- Four of these hang a vacuum box below the beam of a robot's gripper. The space between holds a valve and its hose.
- Datum: the beam's underside. The box's lid lies 86 below it.
- Positions: (±118, ±35) from the tool's axis.
- The beam is 12 thick with 9 mm holes. The box has 9 mm holes right through, 42 mm of stack including washer and seal. Both are aluminium.
- The box must come off from below without loosening the beam.
- Load: box and carton, about 30 kg, slowed at 25 m/s². Each post sees about 190 N sideways and 1.1 kN along its length.
- The gripper counts against the payload, so weight matters.
- 1,200 a year.

A plain round bar does this job. 6061-T6 keeps it light, and at 1,200 a year it is a quick piece on the lathe: turned, parted off at 86 and tapped at both ends.

Strength does not set the diameter. The side load bends each end with 190 N × 43 mm = 8 N·m, only about 5 MPa. What matters is a broad, square foot, so that the joint does not rock when the box swings. 25 mm gives that and still leaves the valve its room.

Each end has its own M8 thread, 20 deep. The upper screw holds the post to the beam and the lower one holds the box, so the box drops off alone. An M8 × 25 above and an M8 × 55 below both engage about 13 mm, 1.6 diameters, which suits aluminium. Edges have 1 mm chamfers. The aluminium is left bare.

CAD program (CadQuery, mm):

```python
"""Gripper post, on its own axis. It stands on the box's lid at z = 0, and the beam's underside is at z = 86."""

import math
import cadquery as cq

PITCH = {3: 0.5, 4: 0.7, 5: 0.8, 6: 1, 8: 1.25, 10: 1.5, 12: 1.75, 16: 2, 20: 2.5}
DRILL_POINT = 140
POST_D = 25
POST_H = 86


def point_of(d, angle=DRILL_POINT):
    return d / 2 / math.tan(math.radians(angle / 2))


def tapped(d, depth):
    """A thread to depth, in a hole drilled two pitches deeper."""
    pitch = PITCH[d]
    core, deep = round(d - pitch + 0.01, 1), depth + 2 * pitch
    return (
        cq.Workplane("XZ")
        .polyline([(0, -deep - point_of(core)), (core / 2, -deep), (core / 2, -depth), (d / 2, -depth), (d / 2, 0), (0, 0)])
        .close()
        .revolve(360, (0, 0), (0, 1))
    )


tap = tapped(8, 20)

post = (
    cq.Workplane("XY")
    .circle(POST_D / 2)
    .extrude(POST_H)
    .faces("<Z or >Z")
    .edges()
    .chamfer(1)
    .cut(tap.translate((0, 0, POST_H)))
    .cut(tap.rotate((0, 0, 0), (1, 0, 0), 180))
)

result = post
```
